The electronics of our spraying drone sit in a round dry bay in the middle of its hub, and the bay needs a cover. Take the bay's centre as datum. The cover lies on a flat ring that runs from 130 to 148 mm radius. Sixteen M4 button-head screws pull it down, on a 138 mm radius, every 22.5° starting 11.25° from the x axis. A self-adhesive foam ring, 227.5 mm inside and 247.5 mm outside, sticks to its underside and is squeezed by 1 mm on the bay's wall. That squeeze is its only steady load. The drone's arms fold upright around it, and at the cover's height their nearest faces then stand 160 mm from the centre. There are live boards underneath, and rain, spray and a hose above. It comes off whenever an arm's leads are unplugged. We need 200 a year.

The cover must hold a foam seal down evenly, keep clear of the arms and not conduct above live boards. A flat disc of phenolic laminate does this. It is routed from sheet, so 200 a year need no tool.

I make it 300 mm across. That covers the support ring with 2 mm to spare all round and leaves 10 mm to the upright arms. The screws are 2π × 138 / 16 = 54 mm apart, close enough for a 2 mm sheet to press on soft foam without ribs. Their holes are 4.5 mm, so all sixteen screws start easily, and 9.75 mm of material remains between each hole and the rim. Both faces stay plain: the foam needs a flat surface to stick to, and water finds no pocket on top.

CAD program (CadQuery, mm):

```python
"""Lid."""

import math
import cadquery as cq

ARMS = 8
ARM_ANGLES = [360 / ARMS * (k + 0.5) for k in range(ARMS)]
CLEAR = {3: 3.4, 4: 4.5, 5: 5.5, 6: 6.6}  # clearance holes
POST_R = 138
LID_R = 150
LID_T = 2


def polar(radius, angle, across=0):
    a = math.radians(angle)
    return (radius * math.cos(a) - across * math.sin(a), radius * math.sin(a) + across * math.cos(a))


def ring_of(radius, count, start=0):
    return [polar(radius, start + 360 / count * k) for k in range(count)]


LID_POSTS = ring_of(POST_R, 2 * ARMS, ARM_ANGLES[0] / 2)

lid = (
    cq.Workplane("XY")
    .circle(LID_R)
    .pushPoints(LID_POSTS)
    .circle(CLEAR[4] / 2)
    .extrude(LID_T)
)

result = lid
```
